Two floor doors of a small bucket meet in a shallow V, and sand runs out of the joint. Design the piece that closes it from below. It is carried by one door only.

Datum is the bottom line of the V, at the doors' top faces. Both doors are 2 mm thick and 186 mm long, and rise at 23 degrees. The carrying door stops 0.8 mm short of the line; the other reaches it. They swing on pivots 60 mm to either side and 77.5 mm above, so they first part sideways while both go down. Your piece must not hold them together, nor jam when they shut with grit about.

The ground is 6 mm below the datum. Under the carrying door, feet are fixed from 28 mm up the slope; their toes reach in along the ground to 14 mm from the datum line, and are 3 mm high there. The empty doors hang about 12 degrees open, and the ground shuts them as the bucket is set down. The load on the joint is slight. 60 a year.

As the doors start to open, they move straight apart, so whatever reaches under the other door must not rise on that side. A flange bent flat against that door would hook it. Left unbent, the strip would stand 0.6 mm off the door's lower edge.

A 15 degree bend settles both. The flange then still slopes down by 8 degrees as it passes under the other door, which slides off it freely, and that door's lower edge closes onto it. The slope also leads the edge in on shutting.

The lip is 1.5 mm DC01, laser cut and bent once over the full 186 mm. The flange is 6 mm wide, and its tip is about 2 mm off the ground while the doors are shut. When the empty bucket is set down with its doors hanging open, the tip lands first, about 2 mm before the feet, and slides in as the doors shut. The flange bears that: even the whole empty bucket, 47 N at 6 mm, bends it to only 4 MPa along its full length, or 50 MPa on a stone 15 mm wide. The flat part ends 26 mm up the slope, short of where the feet meet the door and over 4 mm above their toes, and has four 3.2 mm rivet holes.

The part in CadQuery (millimetres):

```python
"""Lip. Covers the joint between the doors from below.

x runs up the carrying door's slope, and z square to it. The origin lies on that door's underside, 2 mm below the datum, square to the door.
"""

from math import cos, radians, sin, tan
import cadquery as cq

SHEET = 1.5
SMALL_RIVET, RIVET_PLAY = 3, 0.2
DOOR_HALF = 93
DOOR_GAP = 0.8
LIP_W, LIP_LAP, LIP_BEND = 26, 6, 15  # the lip's flange is a ramp, on which the plain door's edge closes
LIP_S, LIP_Y = 15, [-75, -25, 25, 75]
SMALL_HOLE = SMALL_RIVET + RIVET_PLAY
LIP_RIVETS = [(LIP_S, y) for y in LIP_Y]

# The lap is measured along the middle of the sheet
bend = radians(LIP_BEND)
mitre = SHEET * tan(bend / 2)
ramp = LIP_LAP - mitre / 2
tip_x, tip_z = DOOR_GAP - ramp * cos(bend), ramp * sin(bend)

lip = (
    cq.Workplane("XZ")
    .polyline([
        (LIP_W, 0),
        (DOOR_GAP, 0),
        (tip_x, tip_z),
        (tip_x - SHEET * sin(bend), tip_z - SHEET * cos(bend)),
        (DOOR_GAP - mitre, -SHEET),
        (LIP_W, -SHEET),
    ])
    .close()
    .extrude(DOOR_HALF, both=True)
)

# Inside and outside of the bend
lip = lip.edges("|Y").edges(cq.selectors.NearestToPointSelector((DOOR_GAP, 0, 0))).fillet(SHEET)
lip = lip.edges("|Y").edges(cq.selectors.NearestToPointSelector((DOOR_GAP - mitre, 0, -SHEET))).fillet(2 * SHEET)

lip = lip.copyWorkplane(cq.Workplane("XY")).pushPoints(LIP_RIVETS).hole(SMALL_HOLE)

result = lip
```
